In a fibre welding tool, two electrodes face each other across an arc struck at about 7 kV. Each needs a part that holds it down and covers its rear half. The fitter removes it with a screwdriver to change the electrode.

Datum: centre of the electrode's seat, z = 0 on its axis, x towards its tail.

- Electrode: 2 mm shank; 4 mm collar from x = -4.3 to -3.3; 4 mm tail from 3.3 to 5.9. The point lies beyond the first collar.
- A rubber pad, 6 × 4 × 1.5 mm, goes between the collars and must press on the shank.
- Two posts of 6.2 mm at y = ±5.5 end at z = 2.2 in M2 threaded inserts. They rise from a plate at z = -7.
- A contact pin at x = 4.6 pushes the tail up with 0.8 N. Its 5 mm boss on the plate ends at z = -3.5.
- A lamp holder comes down to z = 4.9, as near as x = -6.
- A wind cover is hinged beyond the tail of one of the electrodes. As it opens, its lower edge swings in to x = 5.4 at z = -1, wherever y is beyond ±7.7. Play in its hinge lets it shift 0.3 mm sideways and 0.1 mm further in.
- Quantity: 6,000 a year.

High voltage and a hot arc nearby call for a stiff insulator, so the cap is moulded in PBT-GF30 V0.

It is a shallow box with a 2 mm roof and a 1.3 mm skirt. The roof's underside is at z = 2.2, so the screws pull it hard onto the two inserts and the fitter can't overtighten it onto the electrode. At that height the pad has 1.2 mm above the shank and is squeezed by 0.3 mm, a fifth of its thickness. That squeeze holds the electrode against the contact pin.

The skirt reaches z = -3, 1 mm below the collars, and passes 0.4 mm behind the tail. The shank leaves through a 2.7 mm slot that runs out through the skirt's lower edge, so the mould needs no slide. The tail end of the plan is tapered to let the wind cover's edge swing past, but not by enough. With the play in its hinge taken up, the edge comes in to x = 5.3 at y = 7.4, where the cap reaches 5.45, so it can catch. The taper must start at x = 2.6 instead of 3.6: the cap then reaches only 4.9 there, 0.4 mm clear, and the skirt still clears the posts. The front edge stops at x = -5.8, short of the lamp holder.

The part in FreeCAD (millimetres):

```python
"""Electrode cap.  It tightens on the inserts, and its pad then presses the electrode into the saddle."""

import math

import FreeCAD as App
import Part
from FreeCAD import Vector

DRAFT = 1
M2_PASS = 2.2
SADDLE_Y = 5.5
SADDLE_Z = 2.2
CAP, CAP_T, CAP_SKIRT, CAP_Z = [(-5.8, 10.1), (3.6, 10.1), (7.6, 4.4)], 2, 1.3, -3
CAP_BACK_R, CAP_FRONT_R = 2, 3


def both(half):
    """A plan from its half at +y."""
    return [(x, -y) for x, y in half] + half[::-1]


def cap_plan(inset, z):
    """The cap's rounded outline at height z, moved inward by the inset."""
    points = [Vector(x, y, z) for x, y in both(CAP)]
    arcs = []
    for i, corner in enumerate(points):
        before, after = points[i - 1], points[(i + 1) % len(points)]
        # outward normals of the two sides that meet at the corner
        n1 = (corner - before).cross(Vector(0, 0, 1)).normalize()
        n2 = (after - corner).cross(Vector(0, 0, 1)).normalize()
        radius = CAP_BACK_R if corner.x == CAP[0][0] else CAP_FRONT_R
        center = corner - (n1 + n2) * (radius / (1 + n1.dot(n2)))
        middle = (n1 + n2).normalize()
        arcs.append([center + n * (radius - inset) for n in (n1, middle, n2)])

    edges = []
    for arc, following in zip(arcs, arcs[1:] + arcs[:1]):
        edges.append(Part.Arc(*arc).toShape())
        edges.append(Part.makeLine(arc[2], following[0]))
    return Part.Wire(edges)


def cap_solid(inset, height, draft):
    """The cap's plan raised from CAP_Z, narrowing by the draft angle."""
    top_inset = inset + height * math.tan(math.radians(draft))
    return Part.makeLoft(
        [cap_plan(inset, CAP_Z), cap_plan(top_inset, CAP_Z + height)], True, True
    )


cap_outer = cap_solid(0, SADDLE_Z + CAP_T - CAP_Z, DRAFT)

cavity = cap_solid(CAP_SKIRT, SADDLE_Z - CAP_Z, 0.6)

# the notch runs through the back skirt into the cavity
notch_x = CAP[0][0] - 2
notch_top = 2.7 / 2 - (1.3 - CAP_Z) * math.tan(math.radians(DRAFT))
notch_profile = Part.makePolygon([
    Vector(notch_x, -2.7 / 2, CAP_Z),
    Vector(notch_x, 2.7 / 2, CAP_Z),
    Vector(notch_x, notch_top, 1.3),
    Vector(notch_x, -notch_top, 1.3),
    Vector(notch_x, -2.7 / 2, CAP_Z),
])
notch = Part.Face(notch_profile).extrude(Vector(4, 0, 0))

screws = [Part.makeCylinder(M2_PASS / 2, 10, Vector(0, s * SADDLE_Y, 0)) for s in (1, -1)]

result = cap_outer.cut(cavity).cut(notch).cut(screws)
Part.show(result)
```
